Needed 3,000 times a year, this piece closes the back of a servo motor, carries its rear bearing and shelters encoder and wiring from hosing. Measured rearward from its joint with the body, which has a 98 mm bore and M5 threads on a 108 mm circle at 31, 149, 211 and 329 degrees, a sliding 40 x 12 mm bearing starts at 1 mm with 3 mm for a spring behind it, and brings 122 N; the 53.3 mm encoder stands at 19 mm on the two feet of its spring tether, screwed 30.2 mm either side of the axis in slots that let it turn 10 degrees each way, and ends with its plug at 45 mm. Two connectors stand on top, centred at 37 mm: one with a 38.1 mm base 17 mm to one side, one with a 31 mm base 20.5 mm to the other. Leads with a 16 x 6 mm plug, and others with a 7 x 4 mm one, come through from the winding; their sockets are screwed down at 19 mm too, one on each side, 39 mm from the axis and 18 degrees above the level. An M4 screw on the bearing wall holds the earth lead, and a cover closes the back with four M3 screws on a 105 mm circle. The body's bore is 9 mm deep, and a 3 mm dowel stands 3 mm out of its face, 49.4 mm below the axis and 28.5 mm toward the larger connector's side. The M5 screws and the connectors' screws have O-rings under their heads, because their holes lead into the chamber from outside.

A thin-walled chamber with a hub, ribs and screw bosses, 3,000 times a year, suits die casting in A380. The chamber opens to the rear, so one core forms it and every inside screw is reached from there. At 61.5 mm long it leaves about 17 mm behind the encoder's plug for a loop of wire.

The bearing wall is 5 mm thick. A 47 mm hub rises from it to the encoder's seat and leaves 3.5 mm round the bearing, whose bore has 0.02 mm of play so that it can slide. An oval hole, 22 x 12 mm, passes the winding's two plugs in turn and takes a grommet.

The side walls are 3.5 mm at the mouth. Connector screws need more thread than that, so the larger connector stands on a raised 40 mm pad, formed by a slide, and the roof is left about 5 mm thick under the smaller one. Spigot, bearing bore and connector seats are machined.

The model, in build123d:

```python
"""Rear housing. z = 0 is the face that meets the motor's body; rearward is -z, and +y is up.
A name in _AT is a place along the shaft, counted from the motor's mounting face, 151 mm ahead of that joint."""

import math
from build123d import *

LEAD_IN = 0.5
EDGE_BREAK = 0.3
BODY_SQUARE = 113
RECESS = 18.5
RECESS_ROOT = 9
BODY_EDGE = 0.8
SEAM_AT = -151
REAR_REGISTER_D = 98
SPIGOT_LONG, SPIGOT_PLAY = 7, 0.05
O_GROOVE_WIDE = 2.65
O_GROOVE_DEEP = 1.5
O_GROOVE_LAND = 2
BODY_SCREW_HOLE = 5.5
REAR_SCREW_CIRCLE, REAR_SCREW_ANGLES = 108, (31, 149, 211, 329)
DOWEL_HOLE_D = 3.1
DOWEL_HOLE_DEEP = 3.5
DOWEL_RADIUS = 57
DOWEL_ANGLE = 300
REAR_BEARING, REAR_BEARING_AT = (17, 40, 12, 24.4), -152  # 6203, floating
FLOAT_PLAY = 0.02  # H7
WAVE_ROOM = 3
REAR_LENGTH = 61.5
REAR_DRAFT, REAR_EDGE = 0.65, 1.5
CHAMBER_DRAFT, BOSS_DRAFT, PAD_DRAFT = 1.3, 2.6, 8
REAR_WALL, REAR_ROOF, REAR_FLOOR, CHAMBER_CORNER, CAST_FILLET = 3.5, 5.5, 5, 4, 1
ROOF_STEP, SPIGOT_BORE = -2, 90
HUB_D, HUB_HOLE_D, ENCODER_SEAT_AT = 47, 22, -170
SEAT_RIB, SEAT_TAP_DEEP, SEAT_DRILL_DEEP = 5.8, 7.5, 9.5
GROMMET_HIGH = 35.5
GROMMET_STRAIGHT = 10
GROMMET_HOLE_D = 12
EARTH_RADIUS, EARTH_ANGLE, EARTH_BOSS_D, EARTH_BOSS_HIGH = 38, 302, 9, 3
EARTH_SCREW = 4
COVER_SCREW_CIRCLE, COVER_BOSS_D = 105, 7
COVER_SCREW = 3
COVER_TAP_DRILL = 2.5
COVER_TAP_DEEP, COVER_DRILL_DEEP = 9, 11
TETHER_CIRCLE = 60.35
SMALL_SCREW = 2.85
SMALL_TAP_DRILL = 2.25
SOCKET_RADIUS, SOCKET_ANGLE = 39, 18  # sockets and leads stand clear of the tether's feet over their whole trim
PHASE_PLUG = dict(side=1, ways=3, pitch=5.7, cavity=3, wide=16, thick=6, long=16, deep=10)
THERMOSTAT_PLUG = dict(side=-1, ways=2, pitch=3, cavity=1.6, wide=7, thick=4, long=14, deep=8)
RECEPTACLE_AT = -188
POWER = dict(side=17, seat=59, base=38.1, thick=2.2, holes=29.4, barrel=31.75, long=19, stud=0, neck=0.7, tail=28.5, port=29.5, pin=2.4, cap=21.2, brim=37, wall=1.2)
FEEDBACK = dict(side=-20.5, seat=55.7, base=31, thick=1.6, holes=24.6, barrel=25.4, long=11.5, stud=1.4, neck=0, tail=22.2, port=23, pin=1, cap=19, brim=32, wall=0.9)
BASE_CORNER = 3.5
PAD_SQUARE, PAD_BLEND, SPOT_FACE_SQUARE = 40, 0.8, 32
PORT_FLOOR, ROOF_TAP_FLOOR, ROOF_DRILL_FLOOR = 48.5, 47.8, 46.5  # above the axis
DOWN = (Align.CENTER, Align.CENTER, Align.MAX)


def polar(radius, angle):
    return radius * math.cos(math.radians(angle)), radius * math.sin(math.radians(angle))


def slope(angle):
    return math.tan(math.radians(angle))


def socket_place(size, across=0.0, up=0.0):
    """Where a point of a socket lies in the chamber; across and up count from its screw."""
    (x, y), (dx, dy) = polar(SOCKET_RADIUS + size["side"] * across, SOCKET_ANGLE), polar(up, SOCKET_ANGLE + 90)
    return size["side"] * (x + dx), y + dy


REAR_SCREWS = [polar(REAR_SCREW_CIRCLE / 2, angle) for angle in REAR_SCREW_ANGLES]
COVER_SCREWS = [polar(COVER_SCREW_CIRCLE / 2, 45 + 90 * k) for k in range(4)]
TETHER_SCREWS = [(way * TETHER_CIRCLE / 2, 0) for way in (1, -1)]
SOCKET_SCREWS = [socket_place(size) for size in (PHASE_PLUG, THERMOSTAT_PLUG)]
DOWEL = polar(DOWEL_RADIUS, DOWEL_ANGLE)
EARTH = polar(EARTH_RADIUS, EARTH_ANGLE)


def base_holes(shell):
    return [(a * shell["holes"] / 2, b * shell["holes"] / 2) for a, b in ((1, 1), (-1, 1), (-1, -1), (1, -1))]


def chamfered(corners):
    """The points of a half section whose corners are (r, z), or (r, z, chamfer)."""
    points = []
    for k, (r, z, *size) in enumerate(corners):
        if not any(size):
            points.append((r, z))
            continue
        for other in (corners[k - 1], corners[(k + 1) % len(corners)]):
            share = size[0] / math.dist((r, z), other[:2])
            points.append((r + (other[0] - r) * share, z + (other[1] - z) * share))
    return points


def half_section(corners):
    """The sketch that is revolved about z."""
    with BuildSketch(Plane.XZ) as section:
        with BuildLine():
            Polyline(*chamfered(corners), close=True)
        make_face()
    return section.sketch


def rounded_outline(corners, plane=Plane.XY):
    """A closed sketch through corners (x, y, radius)."""
    with BuildSketch(plane) as outline:
        with BuildLine():
            Polyline(*[corner[:2] for corner in corners], close=True)
        make_face()
        for x, y, radius in corners:
            if radius:
                fillet(outline.vertices().sort_by_distance((x, y, 0))[0], radius)
    return outline.sketch


def body_corners(inset=0.0, edge=BODY_EDGE):
    """The square with its four recessed corners, counter-clockwise."""
    half, ear = BODY_SQUARE / 2 - inset, BODY_SQUARE / 2 - RECESS - inset
    quarter, corners = [(half, ear, edge), (ear, ear, RECESS_ROOT + inset), (ear, half, edge)], []
    for _ in range(4):
        corners += quarter
        quarter = [(-y, x, radius) for x, y, radius in quarter]
    return corners


COVER_OUTLINE = body_corners(edge=REAR_EDGE)


def drilled_section(d, deep, thread=0.0, thread_deep=0.0, point=140):
    """A blind hole down from z = 0 with its drill point, its thread at the major diameter and a chamfered mouth."""
    mouth = (thread or d) / 2
    steps = [(mouth, -thread_deep), (d / 2, -thread_deep)] if thread else []
    return half_section([(0, 0), (mouth + EDGE_BREAK, 0), (mouth, -EDGE_BREAK), *steps, (d / 2, -deep), (0, -deep - d / 2 / slope(point / 2))])


def blind_hole(*sizes, **more):
    with BuildPart() as hole:
        revolve(drilled_section(*sizes, **more), Axis.Z)
    return hole.part


def spigot_corners(register_d, root, way):
    """A spigot with its O-ring groove, from its root at z = root along way (1 or -1)."""
    r, floor = (register_d - SPIGOT_PLAY) / 2, register_d / 2 - O_GROOVE_DEEP
    near, far = root + way * O_GROOVE_LAND, root + way * (O_GROOVE_LAND + O_GROOVE_WIDE)
    return [(r, root), (r, near), (floor, near), (floor, far), (r, far), (r, root + way * SPIGOT_LONG, LEAD_IN)]


def roof_plane(shell, high):
    """Level, at a receptacle's middle, in the rear housing's coordinates."""
    return Plane((shell["side"], high, RECEPTACLE_AT - SEAM_AT), x_dir=(1, 0, 0), z_dir=(0, 1, 0))


def encoder_chamber(stock=0.0):
    # the room behind the bearing wall, with hub, rib and bosses standing in it
    mouth, seat, floor = -REAR_LENGTH - stock, ENCODER_SEAT_AT - SEAM_AT - stock, -REAR_FLOOR
    # the roof is thicker under the feedback receptacle, for its screws
    walls, thin, thick = body_corners(REAR_WALL, CHAMBER_CORNER), BODY_SQUARE / 2 - REAR_WALL, BODY_SQUARE / 2 - REAR_ROOF
    walls[3:4] = [(ROOF_STEP, thin, CHAMBER_CORNER), (ROOF_STEP - CHAMBER_CORNER, thick, CHAMBER_CORNER), (walls[3][0], thick, CHAMBER_CORNER)]
    with BuildPart() as chamber:
        with BuildSketch(Plane.XY.offset(mouth)) as opening:
            add(rounded_outline(walls))
            with Locations(*COVER_SCREWS):
                Circle(COVER_BOSS_D / 2, mode=Mode.SUBTRACT)
            fillet([v for v in opening.vertices() if min(math.dist((v.X, v.Y), at) for at in COVER_SCREWS) < COVER_BOSS_D / 2 + 0.01], 3)
        extrude(amount=floor - mouth, taper=CHAMBER_DRAFT)
        with BuildSketch(Plane.XY.offset(floor)) as hub:
            grow = (floor - seat) * slope(BOSS_DRAFT)
            Circle(HUB_D / 2 + grow)
            # the rib runs level through the tether's screws, then turns up to the sockets'
            for ends in (TETHER_SCREWS, *zip(TETHER_SCREWS, SOCKET_SCREWS)):
                SlotArc(Edge.make_line(*ends), SEAT_RIB + 2 * grow)
            fillet([v for v in hub.vertices() if abs(abs(v.Y) - SEAT_RIB / 2 - grow) < 0.01 and abs(v.X) < TETHER_CIRCLE / 2 - 0.01], 1.5)
        extrude(amount=seat - floor, taper=BOSS_DRAFT, mode=Mode.SUBTRACT)
        with Locations((*EARTH, floor)):
            Cone(EARTH_BOSS_D / 2, EARTH_BOSS_D / 2 + EARTH_BOSS_HIGH * slope(2 * BOSS_DRAFT), EARTH_BOSS_HIGH, align=DOWN, mode=Mode.SUBTRACT)
        fillet(chamber.faces().sort_by(Axis.Z)[-1].edges(), CAST_FILLET)
    return chamber.part


def rear_body(stock=0.0):
    """The outside of the rear housing with its pad, and stock on the faces that are machined."""
    foot = BODY_SQUARE / 2 - 1
    with BuildPart() as body:
        extrude(rounded_outline(COVER_OUTLINE, Plane.XY.offset(-REAR_LENGTH - stock)), REAR_LENGTH + 2 * stock, (0, 0, 1), taper=REAR_DRAFT)
        with BuildSketch(roof_plane(POWER, foot)):
            RectangleRounded(PAD_SQUARE, PAD_SQUARE, BASE_CORNER + 1)
        extrude(amount=POWER["seat"] + stock - foot, taper=PAD_DRAFT)
        fillet([e for e in body.edges(Select.NEW) if e.bounding_box().max.Y < BODY_SQUARE / 2], PAD_BLEND)
    return body.part


def rear_bearing_bore():
    r, floor = (REAR_BEARING[1] + FLOAT_PLAY) / 2, REAR_BEARING_AT - SEAM_AT - REAR_BEARING[2] - WAVE_ROOM
    return [(r + LEAD_IN, 0), (r, -LEAD_IN), (r, floor), (HUB_HOLE_D / 2, floor), (HUB_HOLE_D / 2, ENCODER_SEAT_AT - SEAM_AT)]


seat = ENCODER_SEAT_AT - SEAM_AT
with BuildPart() as rear:
    add(rear_body())
    add(encoder_chamber(), mode=Mode.SUBTRACT)
    # spigot and bearing seat
    revolve(half_section([(SPIGOT_BORE / 2 - CAST_FILLET, 0), *spigot_corners(REAR_REGISTER_D, 0, 1),
                          (SPIGOT_BORE / 2 + SPIGOT_LONG * slope(BOSS_DRAFT), SPIGOT_LONG), (SPIGOT_BORE / 2, CAST_FILLET)]), Axis.Z)
    revolve(half_section([(0, 0), *rear_bearing_bore(), (0, seat)]), Axis.Z, mode=Mode.SUBTRACT)
    # holes in the bearing wall
    for places, d, deep in ((REAR_SCREWS, BODY_SCREW_HOLE, REAR_FLOOR + 1), ([EARTH], EARTH_SCREW, REAR_FLOOR + EARTH_BOSS_HIGH)):
        with Locations(*places):
            Cylinder(d / 2, deep, align=DOWN, mode=Mode.SUBTRACT)
    with BuildSketch(), Locations((0, GROMMET_HIGH)):
        SlotCenterToCenter(GROMMET_STRAIGHT, GROMMET_HOLE_D)
    extrude(amount=-REAR_FLOOR - 1, mode=Mode.SUBTRACT)
    with Locations(DOWEL):
        add(blind_hole(DOWEL_HOLE_D, DOWEL_HOLE_DEEP), mode=Mode.SUBTRACT)
    with Locations(*[Pos(*at, seat) * Rot(X=180) for at in TETHER_SCREWS + SOCKET_SCREWS]):
        add(blind_hole(SMALL_TAP_DRILL, SEAT_DRILL_DEEP, SMALL_SCREW, SEAT_TAP_DEEP), mode=Mode.SUBTRACT)
    with Locations(*[Pos(*at, -REAR_LENGTH) * Rot(X=180) for at in COVER_SCREWS]):
        add(blind_hole(COVER_TAP_DRILL, COVER_DRILL_DEEP, COVER_SCREW, COVER_TAP_DEEP), mode=Mode.SUBTRACT)
    # a level seat for the feedback receptacle, open to the side
    with BuildSketch(roof_plane(FEEDBACK, FEEDBACK["seat"])):
        with Locations((-BASE_CORNER, 0)):
            RectangleRounded(SPOT_FACE_SQUARE + 2 * BASE_CORNER, SPOT_FACE_SQUARE, BASE_CORNER)
    extrude(amount=2, mode=Mode.SUBTRACT)
    for shell in (POWER, FEEDBACK):
        with BuildSketch(roof_plane(shell, shell["seat"])):
            Circle(shell["port"] / 2)
        extrude(amount=PORT_FLOOR - shell["seat"], mode=Mode.SUBTRACT)
        with Locations(roof_plane(shell, shell["seat"])), Locations(*base_holes(shell)):
            add(blind_hole(SMALL_TAP_DRILL, shell["seat"] - ROOF_DRILL_FLOOR, SMALL_SCREW, shell["seat"] - ROOF_TAP_FLOOR), mode=Mode.SUBTRACT)

result = rear.part
```
